This housing holds the wound stator of a 50 W servo motor between front flange and bearing plate. Datum: shaft axis and flange rear face; z rearward, y up, x right seen from behind. Millimetres.
- Flange, 42 square, and plate (face at z 41): spigots Ø35.97 x 2.6, O-rings for a 36 bore.
- Flange screws: four M2.5, Ø42 circle from 30°, reaching 5 deep. Plate screws: four M2, Ø40.6 from 28.5°, reaching 4.3.
- Stator: Ø35.94, z 8.5 to 30.5, inserted from behind; ends Ø34.7. A 1.5 x 4 spring pin at top, z 26, enters its keyway by 1.
- Mounting bolts: four M3, Ø45 from 45°, heads Ø5.5 behind the flange.
- Flat top at y 21: socket collar 15.6 x 4.2 at x 2.2, z 37; M2 screws at x 9.5, z 28.1 and x -2.5, z 30, reaching ≤2.6. The cable hood's foam gasket lies on it within x -7.1 to 11.9, from z 19.1 back onto the plate, and seals what is cut through the wall there.
- 0.48 N m, 16 W heat, IP65.
- 20,000 yearly.

The housing must conduct 16 W, seal at both ends and under the hood's gasket, and give the M3 bolts something to clamp. I die-cast it in A380 and machine the bore, faces and threads. The die opens along the diagonals, so the flat sides need no draft.

The first 5.5 mm is a full 42 mm square, which forms four ears for the bolts. Behind them the corners are cut back to 12.8 mm from the axis with a 3.3 mm root radius, which clears a bolt head by 0.28 mm.

One 36 mm bore size serves stator and both spigots and leaves 3 mm of wall at the flats. A 35 mm shoulder at z 8.5 stops the stator and still lets its 34.7 mm end pass. Both mouths have 0.3 mm chamfers to lead the O-rings in.

The pin's hole is 1.5 mm, so the pin grips in the wall. The socket window is 0.2 mm larger than the collar. Paint covers the outside; machined faces are masked.

CAD program (build123d, mm):

```python
"""Stator housing. z = 0 is the flange's rear face; stations count from the motor's mounting face, 6 mm ahead of it."""

from math import cos, radians, sin, tan
from build123d import *

FRAME, CORNER = 42, 3
HALF = FRAME / 2
RELIEF, RELIEF_ROOT = 12.8, {fillet: 3.3, chamfer: 4}  # corner reliefs: the round root, used here, clears the head of an M3 ISO 4762 bolt
FLANGE_END = 6
EAR_END = 11.5
HOUSING_END = 47
HOUSING_L = HOUSING_END - FLANGE_END
EAR_T = EAR_END - FLANGE_END
HOUSING_EDGE = 0.6
CORNER_BLEND = 0.8
RELIEF_BLEND = 1
LEAD_IN = 0.3
BORE = 36  # takes the stator and both spigots
SPIGOT_SEAT = 3.2
MOUNT_CIRCLE, MOUNT_HOLE = 45, 3.4
SCREW_CIRCLE, PINWHEEL = 42, 30
PLATE_SCREW_CIRCLE = 40.6
PLATE_PINWHEEL = 28.5
PITCH = {2: 0.4, 2.5: 0.45, 3: 0.5}
FRONT_TAP = 6
PLATE_TAP = 5.2
HOOD_TAP = 3.4
PAD_H = 0.2
STACK_AT = 14.5
STATOR_STOP_D = 35
STATOR_PIN_D = 1.5
STATOR_PIN_AT = 32
POWER, ENCODER = 1, -1
HOOD_W = 20.2
NOSE_W = 14
HOOD_LIFT = 1
SCREW_INSET = 3
HOOD_AT = {POWER: (-5.5, 24.5, FRAME + HOOD_LIFT), ENCODER: (5.8, 59.7, FRAME + PAD_H + HOOD_LIFT)}
HOOD_SCREW_AT = {POWER: (9.6, 24.8), ENCODER: (11, 24.2)}
BASE_SCREW_AT = (8, 11.5)
SOCKET_AT = 18.5
ROW_END = 9
CONTACT_PITCH = {POWER: 3.8, ENCODER: 2.7}
CONTACT_COUNT = {POWER: 4, ENCODER: 5}
COLLAR_W = 4.2
WINDOW_R = 1.6
WINDOW_PLAY = 0.2


def polar(radius, angle):
    return radius * cos(radians(angle)), radius * sin(radians(angle))


def circle_of(diameter, count, first):
    return [polar(diameter / 2, first + k * 360 / count) for k in range(count)]


def lean(height, draft):
    return height * tan(radians(draft))


MOUNT_HOLES = circle_of(MOUNT_CIRCLE, 4, 45)
FRONT_SCREWS = circle_of(SCREW_CIRCLE, 4, PINWHEEL)
PLATE_SCREWS = circle_of(PLATE_SCREW_CIRCLE, 4, PLATE_PINWHEEL)
STATOR_PIN = (0, HALF, STATOR_PIN_AT - FLANGE_END)


def hood_screws(hand):
    front, rear = HOOD_SCREW_AT[hand]
    return [(hand * (SCREW_INSET - NOSE_W / 2), front), (hand * (HOOD_W - NOSE_W / 2 - SCREW_INSET), rear)]


def base_screw(hand):
    return hand * BASE_SCREW_AT[0], BASE_SCREW_AT[1]


def row_length(hand):
    return (CONTACT_COUNT[hand] - 1) * CONTACT_PITCH[hand]


def socket_centre(hand):
    return hand * (ROW_END - row_length(hand) / 2), SOCKET_AT


def window_size(hand, play=WINDOW_PLAY):
    return row_length(hand) + COLLAR_W + play, COLLAR_W + play


def under_hood(hand, spot, station):
    """A spot of a hood's plan, on top of the motor piece that begins at this station."""
    x, y, z = HOOD_AT[hand]
    return -(x + spot[0]), z - HOOD_LIFT - HALF, y + spot[1] - station


def top_face(at):
    return Plane(at, x_dir=(1, 0, 0), z_dir=(0, 1, 0))


def square_outline(inset=0.0):
    with BuildSketch() as outline:
        Rectangle(FRAME - 2 * inset, FRAME - 2 * inset)
        chamfer(outline.vertices(), CORNER - inset * (2 - 2 ** 0.5))
        fillet(outline.vertices(), CORNER_BLEND - inset)
    return outline.sketch


def relieved_outline(edge, inset=0.0, root=chamfer):
    with BuildSketch() as outline:
        Rectangle(FRAME - 2 * inset, 2 * (RELIEF - inset))
        Rectangle(2 * (RELIEF - inset), FRAME - 2 * inset)
        root([v for v in outline.vertices() if abs(abs(v.X) - abs(v.Y)) < 0.01], RELIEF_ROOT[root] + inset * (2 - 2 ** 0.5))
        if root is chamfer:
            fillet([v for v in outline.vertices() if max(abs(v.X), abs(v.Y)) < HALF - inset - 0.01], RELIEF_BLEND + inset)
        fillet([v for v in outline.vertices() if max(abs(v.X), abs(v.Y)) > HALF - inset - 0.01], edge - inset)
    return outline.sketch


def half_section(*corners):
    """The half section of a round piece, from corners (diameter, z) or (diameter, z, chamfer)."""
    with BuildSketch(Plane.XZ) as section:
        Polygon(*[(d / 2, z) for d, z, *_ in corners], align=None)
        for d, z, size in (corner for corner in corners if len(corner) == 3):
            chamfer(section.vertices().sort_by_distance((d / 2, z, 0))[0], size)
    return section.sketch


def drill_depth(thread, depth):
    return depth + 2 * PITCH[thread]


def tapped_hole(thread, depth):
    """A tapped hole down from z = 0, with its tap drill and the drill's point."""
    core, drilled = thread - PITCH[thread], drill_depth(thread, depth)
    with BuildPart() as hole:
        revolve(half_section((0, 0), (thread, 0), (thread, -depth), (core, -depth), (core, -drilled), (0, -drilled - lean(core / 2, 20))))
    return hole.part


stop = STACK_AT - FLANGE_END
with BuildPart() as housing:
    extrude(square_outline(), EAR_T)
    extrude(relieved_outline(HOUSING_EDGE, root=fillet), HOUSING_L)
    # the flange's seat, the stator's shoulder and the stator's bore
    revolve(half_section((0, 0), (BORE + 2 * LEAD_IN, 0), (BORE, LEAD_IN), (BORE, SPIGOT_SEAT), (STATOR_STOP_D, SPIGOT_SEAT), (STATOR_STOP_D, stop),
                         (BORE, stop), (BORE, HOUSING_L - LEAD_IN), (BORE + 2 * LEAD_IN, HOUSING_L), (0, HOUSING_L)), mode=Mode.SUBTRACT)
    with Locations(*MOUNT_HOLES):
        Hole(MOUNT_HOLE / 2)
    front, rear, top = tapped_hole(2.5, FRONT_TAP), tapped_hole(2, PLATE_TAP), tapped_hole(2, HOOD_TAP)
    with Locations(*[Location(at, (180, 0, 0)) for at in FRONT_SCREWS]):
        add(front, mode=Mode.SUBTRACT)
    with Locations(*[(x, y, HOUSING_L) for x, y in PLATE_SCREWS]):
        add(rear, mode=Mode.SUBTRACT)
    with Locations(top_face(under_hood(POWER, hood_screws(POWER)[0], FLANGE_END))):
        add(top, mode=Mode.SUBTRACT)
    # window for the motor lead, the socket base's thread and the stator pin's hole
    with BuildSketch(top_face(under_hood(POWER, socket_centre(POWER), FLANGE_END))):
        RectangleRounded(*window_size(POWER), WINDOW_R)
    with BuildSketch(top_face(under_hood(POWER, base_screw(POWER), FLANGE_END))):
        Circle(2 / 2)
    with BuildSketch(top_face(STATOR_PIN)):
        Circle(STATOR_PIN_D / 2)
    extrude(amount=-HALF / 2, mode=Mode.SUBTRACT)

result = housing.part
```
